- Outer body of an oil lamp's fuel tank, and the foot that the lamp stands on. Heights are from the table.
- A separate floor disc, 100.36 mm across, is pushed in from below. Its flange runs from 1 to 7 mm, and its upper face at 7 mm is the tank's floor.
- A filler bush with a 19 mm stem and a 22 mm flange sits on the axis, the flange's underside at 37.5 mm.
- A threaded ring, 76 mm outside, stands on the top at 36 mm and must be centred for welding. Six notches in its foot, 18 mm wide and evenly spaced from +X, pass air and drips, so it can be centred only between them.
- The lamp's cage lands on the top at 36 mm with a skirt 92 mm inside and 94 outside.
- It must hold 120 ml below 25 mm, trap no air away from the filler, and shed drips.
- Foot at most 115 mm across.
- Loads: 35 N hanging, 5 N·m twist.
- Lamp oil, damp rooms, wiping only. 20,000 a year.

The floor disc sets the foot: 100.4 mm inside and 102 outside, in 0.8 mm sheet. With a 97 mm upper step, the shell holds about 138 ml between 7 and 25 mm.

Stainless steel 304 stays bright without a coating. At 20,000 a year a deep-drawn shell pays for its dies: two draws, a restrike, then trimming and piercing. Every wall is upright or opens toward the foot, so the punch comes out.

The roof climbs 1.5 mm, from 58 mm across to a 26 mm flat round the 19.1 mm bush hole. Air under it moves to the filler, and drips on it run outward.

The restrike tightens the top shoulder to a 2 mm radius, which leaves a flat 93 mm across for the skirt to land on. An ordinary 2.4 mm corner would end the flat at 92.2, just where the skirt begins. The same stroke raises three pips, 0.8 mm high, that centre the threaded ring with 0.05 mm of play.

The part in CadQuery (millimetres):

```python
"""Font shell."""

from math import sin, sqrt, tan
import cadquery as cq

SHEET = 0.8  # thickness
BEND = 3 * SHEET  # outside radius of the drawn corners
FOOT_D, FOOT_H = 102, 19
STEP_D, STEP_RISE, FONT_H = 97, 1.5, 36
SHOULDER_R = 2  # restruck, so that the cage's skirt seats on the flat
ROOF_D, ROOF_FLAT_D, ROOF_Z, ROOF_R = 56, 28, 37.5, 20
NECK_D = 76
NOTCHES = 6  # in the threaded ring's foot; the pips stand between them
ROOF_PIPS, PIP_R, PIP_H, PIP_PLAY = 3, 2, 0.8, 0.05  # pips in the top centre the threaded ring
TUBE_HOLE = 19.1


def pressed(line, radii, thickness):
    """Section of a shell of even thickness, inside a line of (radius, height) corners from a flat top to an upright foot."""
    points = [cq.Vector(*p) for p in line]
    outer, inner = [], []  # start, middle and end of each bend
    for before, corner, after, radius in zip(points, points[1:], points[2:], radii):
        u, v = (before - corner).normalized(), (after - corner).normalized()
        half = u.getAngle(v) / 2
        middle = (u + v).normalized()
        centre = corner + middle * (radius / sin(half))
        run = radius / tan(half)
        bend = [corner + u * run, centre - middle * radius, corner + v * run]
        turn = 1 if u.cross(v).z > 0 else -1  # 1 where the line turns down, towards the inside
        scale = 1 - turn * thickness / radius
        outer.append(bend)
        inner.append([centre + (p - centre) * scale for p in bend])

    (top_x, top_z), (foot_x, foot_z) = line[0], line[-1]
    section = cq.Workplane("XZ").moveTo(top_x, top_z)
    for start, middle, end in outer:
        section = section.lineTo(start.x, start.y).threePointArc(middle, end)
    section = section.lineTo(foot_x, foot_z).lineTo(foot_x - thickness, foot_z)
    for start, middle, end in reversed(inner):
        section = section.lineTo(end.x, end.y).threePointArc(middle, start)
    return section.lineTo(top_x, top_z - thickness).close()


FONT = ([(0, ROOF_Z), (ROOF_FLAT_D / 2, ROOF_Z), (ROOF_D / 2, FONT_H), (STEP_D / 2, FONT_H), (STEP_D / 2, FOOT_H + STEP_RISE),
         (FOOT_D / 2, FOOT_H), (FOOT_D / 2, 0)], [ROOF_R, ROOF_R, SHOULDER_R, BEND, BEND], SHEET)
PIP_FOOT = sqrt((PIP_R + SHEET) ** 2 - (PIP_R + SHEET - PIP_H) ** 2)
roof_pip_places = cq.Workplane("XY", origin=(0, 0, FONT_H + PIP_H - SHEET - PIP_R)).polarArray(
    NECK_D / 2 + PIP_FOOT + PIP_PLAY, 180 / NOTCHES, 360, ROOF_PIPS)

shell = (
    pressed(*FONT)
    .revolve(360, (0, 0, 0), (0, 1, 0))
    .union(roof_pip_places.sphere(PIP_R + SHEET, angle1=30, angle2=90, combine=False))  # pressed outward
    .cut(roof_pip_places.sphere(PIP_R, combine=False))
    .cut(cq.Workplane("XY").circle(TUBE_HOLE / 2).extrude(2 * ROOF_Z))
)

result = shell
```
